We need the lid of the parachute bay on the back of a camera airplane. It comes off by hand, and in flight a plunger throws it clear.

Heights are from the fuselage's flat sill, stations run aft from the seat's front edge. The seat is cut to a half width of 80 mm at stations 0 and 88, 52 at 238 and 37 at 328. Ahead of about station 200 the cut runs out through the skin, which meets the sill about 64 mm from the middle at stations 0 and 88. Both end walls lean aft by 20° as they rise. The lid continues the fuselage's skin, 22 mm high at the front and 7 at the rear. The opening below the sill has a half width of 48 from station 23 to 238, and 26 at 328.

A bought latch, 10 wide, 27 long and 14 high, has its top at +8 and its rear end at 325.5. The 6 mm plunger pushes up under it at station 312, with 7 N over 20 mm. It lives outdoors; 2,000 a year.

The lid has to be light, so that 7 N throws it, and it has to match a curved skin. Moulded bead foam does both, and 2,000 a year pays for the mould. I part it along the sill and hollow it from below, which leaves a 5 mm skin.

The front end follows the seat's 20° lean. Over 22 mm of height that tucks it about 8 mm under the fuselage, so one latch at the rear is enough. A plug reaches 10 mm into the opening and centres the lid. It has 0.5 mm of clearance, against 0.3 mm at the outer seam, and walls of about 5.5 mm.

Round the latch the foam stays solid, up to 10 mm ahead of the case, to give the glue a seat. A pocket below lets the plunger bear on the latch's case, since a 6 mm pin would dent foam. The pocket is about 7 mm longer toward the front, because the lid moves aft along the lean as it rises.

The part in CadQuery (millimetres):

```python
"""Rear hatch, drawn in its place on the fuselage.

x runs to the right, y toward the nose, z up from the belly. The sill lies at z = 188, and station 0 at y = -62.
"""

import math
import cadquery as cq

BODY = [
    (383, 11, 60, 84, 72, 2, 2),
    (375, 20, 48, 96, 72, 2, 2.1),
    (355, 32, 34, 115, 73, 2.1, 2.3),
    (320, 46, 22, 136, 75, 2.1, 2.5),
    (270, 59, 11, 159, 78, 2.2, 2.8),
    (200, 71, 4, 181, 83, 2.3, 3.1),
    (120, 80, 0, 199, 89, 2.4, 3.4),
    (20, 86, 0, 211, 95, 2.5, 3.5),
    (-100, 88, 0, 210, 98, 2.7, 3.5),
    (-250, 84, 0, 204, 102, 2.8, 3.5),
    (-390, 77, 8, 195, 105, 2.8, 3.3),
    (-500, 70, 21, 183, 105, 2.7, 3.1),
    (-600, 63, 34, 163, 102, 2.7, 3),
    (-700, 51, 49, 144, 98, 2.6, 2.9),
    (-820, 29, 68, 122, 96, 2.4, 2.5),
    (-875, 20, 74, 112, 93, 2.2, 2.2),
    (-899, 10, 77, 99, 88, 2, 2),
]
GLUE = 0.1  # bond line
FOAM_DRAFT = 2
FOAM_WALLS = [(341, 5, 6), (120, 5, 8.5), (-78, 6, 8.5), (-250, 5.5, 8.5), (-397, 5, 5.5), (-500, 5, 5), (-749, 5, 5)]  # y, sides, belly
FOAM_BACK = 5
FAR = 60  # carries a cut out past the lid
LEAN = 20  # the hatches' ends lean back, so that their fronts hook under the fuselage
SEAM = 0.3
REAR_SILL, REAR_HATCH_Y, REAR_PLUG_Z = 188, (-62, -390), 178
REAR_HATCH_PLAN = [(80, REAR_HATCH_Y[0]), (80, -150), (52, -300), (37, REAR_HATCH_Y[1])]
REAR_OPENING = [(48, -85), (48, -300), (26, REAR_HATCH_Y[1])]
LATCH = (10, 27, 14)
REAR_LATCH = (0, -387.5, 196)
EJECTOR_TOP = REAR_LATCH[2] - LATCH[2]
EJECTOR_Y = -374
EJECTOR_PIN = (6, 42)
EJECTOR_STROKE = 20


def tan(degrees):
    return math.tan(math.radians(degrees))


def about(middle, size):
    return middle - size / 2, middle + size / 2


def both_sides(half):
    """A whole outline from its right half."""
    return [*half, *[(-u, v) for u, v in half[::-1]]]


def drafted(u, v, narrow, wide, r=0):
    """A pocket or rib that measures u by v at the height narrow, and opens toward the height wide."""
    ends = []
    for at, g in sorted([(narrow, 0), (wide, abs(wide - narrow) * tan(FOAM_DRAFT))]):
        end = cq.Sketch().rect(u[1] - u[0] + 2 * g, v[1] - v[0] + 2 * g)
        if r:
            end = end.vertices().fillet(r + g)
        ends.append(end.moved(cq.Location((sum(u) / 2, sum(v) / 2, at))))
    return cq.Workplane("XY").placeSketch(*ends).loft(ruled=True)


def between(rows, at):
    """The row at that place, on curves that pass through the given rows and never overshoot them."""
    rates = [[(v - u) / (b[0] - a[0]) for u, v in zip(a, b)] for a, b in zip(rows, rows[1:])]
    slopes = [rates[0], *([2 * p * q / (p + q) if p * q > 0 else 0 for p, q in zip(a, b)] for a, b in zip(rates, rates[1:])), rates[-1]]
    k = next((k for k in range(len(rates)) if (at - rows[k][0]) * (at - rows[k + 1][0]) <= 0), len(rates) - 1)
    h = rows[k + 1][0] - rows[k][0]
    t = (at - rows[k][0]) / h
    return tuple((1 + 2 * t) * (1 - t) ** 2 * a + t * (1 - t) ** 2 * h * p + t * t * (3 - 2 * t) * b + t * t * (t - 1) * h * q
                 for a, b, p, q in zip(rows[k], rows[k + 1], slopes[k], slopes[k + 1]))


def resampled(rows, count, crowd=False, span=None):
    """Rows for a loft, evenly spaced or crowded toward both ends, where the shape turns fastest."""
    start, end = span or (rows[0][0], rows[-1][0])
    shares = [k / (count - 1) for k in range(count)]
    if crowd:
        shares = [(1 - math.cos(math.pi * t)) / 2 for t in shares]
    return [between(rows, start + (end - start) * t) for t in shares]


def oval(y, half, bottom, top, widest, full_above, full_below):
    """A section across the fuselage."""
    edges = []
    for rise, n in ((top - widest, full_above), (bottom - widest, full_below)):
        turns = [k * math.pi / 12 for k in range(13)]
        radii = [(abs(math.cos(t)) ** n + abs(math.sin(t)) ** n) ** (-1 / n) for t in turns]
        points = [cq.Vector(half * r * math.cos(t), y, widest + rise * r * math.sin(t)) for t, r in zip(turns, radii)]
        tangents = [cq.Vector(0, 0, way * rise * math.pi / 12) for way in (1, -1)]
        edges.append(cq.Edge.makeSpline(points, tangents=tangents, parameters=list(range(13)), scale=False))
    return cq.Wire.assembleEdges(edges)


def body_skin():
    return cq.Workplane(obj=cq.Solid.makeLoft([oval(*row) for row in resampled(BODY, 34, crowd=True)]))


def body_room():
    """What lies inside the fuselage's wall."""
    sections = []
    for row in resampled(BODY, 18, span=(FOAM_WALLS[0][0], FOAM_WALLS[-1][0])):
        side, belly = between(FOAM_WALLS, row[0])[1:]
        slant = [math.hypot(1, b - a) for a, b in zip(row, between(BODY, row[0] + 1))]
        sections.append(oval(row[0], row[1] - side * slant[1], row[2] + belly * slant[2], row[3] - FOAM_BACK * slant[3], *row[4:]))
    return cq.Workplane(obj=cq.Solid.makeLoft(sections))


def rear_hatch_room(grow):
    """All above the rear hatch's sill; its walls lean like its ends."""
    sill = (
        cq.Workplane("XY", origin=(0, 0, REAR_SILL))
        .polyline(both_sides(REAR_HATCH_PLAN))
        .close()
        .offset2D(grow, "intersection")
        .val()
    )
    return cq.Workplane(obj=cq.Solid.extrudeLinear(sill, [], cq.Vector(0, -tan(LEAN), 1) * FAR))


def rear_plug(grow, low, high):
    """The rear hatch's plug, or the opening that takes it; its tapered end leans like the hatch's."""
    ends = []
    for z in (low, high):
        shift = (REAR_SILL - z) * tan(LEAN)
        half = [(x + grow, y + (grow if k == 0 else shift - grow)) for k, (x, y) in enumerate(REAR_OPENING)]
        ends.append(cq.Wire.makePolygon([cq.Vector(x, y, z) for x, y in both_sides(half)], close=True))
    return cq.Workplane(obj=cq.Solid.makeLoft(ends, True))


latch_seat = drafted(about(0, LATCH[0] + GLUE), (-10, LATCH[1] + GLUE), -LATCH[2], 10).translate(REAR_LATCH)

rear_hatch_blank = (
    body_skin()
    .intersect(rear_hatch_room(-SEAM))
    .union(rear_plug(-SEAM - 0.2, REAR_PLUG_Z, REAR_SILL))
    .cut(latch_seat)
)

# the hollow stops short of the latch
latch_end = cq.Workplane("XY", origin=(0, -500, 0)).box(
    2 * FAR, REAR_LATCH[1] + LATCH[1] + 10 + 500, 250, centered=(True, False, False)
)
room = body_room().intersect(rear_plug(-6, REAR_PLUG_Z - 3, 220)).cut(latch_end)

rear, front = about(EJECTOR_Y, EJECTOR_PIN[0] + 2)
ejector = drafted(about(0, EJECTOR_PIN[0] + 2), (rear, front + EJECTOR_STROKE * tan(LEAN)), EJECTOR_TOP, REAR_PLUG_Z - 3, r=3)  # the plunger slides on the latch's case

result = rear_hatch_blank.cut(room).cut(ejector)
```
